The last conductor in each pole of our 30 A breaker takes the current from a flexible braid to the customer's cable lug. It also has to plug the lower part of an opening in the case.

Origin: pole's centre line on the case's back, with y positive to the line end and z forward.
- Lug: y -76 to -64, opening 8.4 wide, floor z 12. Its screw clamps 10 to 6 AWG wire onto the conductor.
- Case: bed at z 12 between the lug and the end wall, with a pilot hole for a 3.5 tapping screw on the centre line at y -60.5.
- End wall, y -55 to -52: opening upward from z 12, 10.6 wide there and wider above. The cover later closes it down to z 36.5.
- Braid, 8 x 1: to be brazed on at y -52.6, z 17 to 26.
- Calibration screw, M3 at z 49: set with a key through the same opening, before the cover is on.

The terminal may rise 50 K in 40 °C air. 12,000 a year are needed.

One bent strip does both jobs. A flat foot runs from the lug to the end wall, and a riser stands up inside the wall's opening.

The riser is 10 wide and ends at z 36. That leaves 0.5 below the cover's closure, and keeps the way to the calibration screw at z 49 free while the breaker is being set. Its inner face, at y -52.6, gives the braid a flat brazing area of 8 x 9 mm.

I use ETP copper, 2 thick. The full section is 20 mm², so 30 A make 1.5 A/mm². At the 3.7 hole for the screw into the case 12.6 mm² remain, or 2.4 A/mm².

The foot keeps its full width up to 0.2 from the lug. From there a tongue 8 wide enters the 8.4 opening and runs the lug's whole length of 12, under the wire.

Blanking and one bend with an inner radius of 2 suit a press tool at 12,000 a year.

CAD program (build123d, mm):

```python
"""Load strap. Its riser takes the braid, and closes the lower part of the end wall's opening.
Here z = 0 is the case's bed, which is z 12 in the brief; x and y are the brief's."""

from math import acos, sin, tan
from build123d import *

STRAP_W = 10
STRAP_T = 2
STRAP_Z = 12
STRAP_TONGUE = 8
STRAP_SCREW_Y = {-1: -60.5, 1: 57.5}
TERMINAL_Y = 70
TERMINAL = (12, 24)
RISER_Y, RISER_TOP = -52.6, 36
CUT = Mode.SUBTRACT
THROUGH = 400


def side(x=0):
    """Sketch in y and z; extrudes toward +x."""
    return Plane.YZ.offset(x)


def outline(corners, mode=Mode.ADD):
    """A polygon; a third number rounds that corner."""
    if sum(a[0] * b[1] - a[1] * b[0] for a, b in zip(corners, corners[1:] + corners[:1])) < 0:
        corners = corners[::-1]
    points, ends, edges = [Vector(c[0], c[1]) for c in corners], [], []
    for k, (corner, p) in enumerate(zip(corners, points)):
        radius = corner[2] if len(corner) > 2 else 0
        if not radius:
            ends.append((p, p))
            continue
        a, b = (points[k - 1] - p).normalized(), (points[(k + 1) % len(points)] - p).normalized()
        half = acos(a.dot(b)) / 2
        ends.append((p + a * radius / tan(half), p + b * radius / tan(half)))
        edges.append(Edge.make_three_point_arc(ends[-1][0], p + (a + b).normalized() * (radius / sin(half) - radius), ends[-1][1]))
    edges += [Edge.make_line(ends[k - 1][1], e[0]) for k, e in enumerate(ends) if (ends[k - 1][1] - e[0]).length > 1e-6]
    face = Face(Wire.combine(edges)[0])
    add(face if face.normal_at().Z > 0 else -face, mode=mode)


def rect(u0, u1, v0, v1, radius=0, mode=Mode.ADD):
    outline([(u0, v0, radius), (u1, v0, radius), (u1, v1, radius), (u0, v1, radius)], mode)


def band(width, v0, v1, radius=0, mode=Mode.ADD, at=(0,)):
    """Rectangles of one width, centred on each u in at."""
    for u in at:
        rect(u - width / 2, u + width / 2, v0, v1, radius, mode)


def discs(d, centres=((0, 0),), mode=Mode.ADD):
    with Locations(*centres):
        Circle(d / 2, mode=mode)


def folded(path, t, radius=None, lift=0):
    """The section of a bent sheet; the metal lies left of the path. With a lift, it is that of a second sheet nested so far left of it."""
    radius = radius or t
    points = [Vector(*p) for p in path]
    ways = [(b - a).normalized() for a, b in zip(points, points[1:])]
    near, far = [], []
    for p, a, b in zip(points, ways[:1] + ways, ways + ways[-1:]):
        turn = a.cross(b).Z
        for face, depth in ((near, lift), (far, lift + t)):
            q = p + Vector(-a.Y - b.Y, a.X + b.X) * depth / (1 + a.dot(b))
            face.append((q.X, q.Y, 0 if abs(turn) < 1e-9 else radius + t - depth if turn > 0 else radius + depth))
    outline(near + far[::-1])


def pierce(reach=THROUGH):
    """Cuts the last sketch through, to both sides."""
    extrude(amount=reach, both=True, mode=CUT)


tongue = TERMINAL_Y - TERMINAL[0] / 2
with BuildPart() as strap:
    with BuildSketch(side()):
        folded([(0.2 - tongue, 0), (RISER_Y, 0), (RISER_Y, RISER_TOP - STRAP_Z)], STRAP_T)
    extrude(amount=STRAP_W / 2, both=True)
    with BuildSketch():
        band(STRAP_TONGUE, -tongue - TERMINAL[0], STRAP_SCREW_Y[-1], 1)
    extrude(amount=STRAP_T)
    with BuildSketch():
        discs(3.7, [(0, STRAP_SCREW_Y[-1])])
    pierce(STRAP_T)

result = strap.part
```
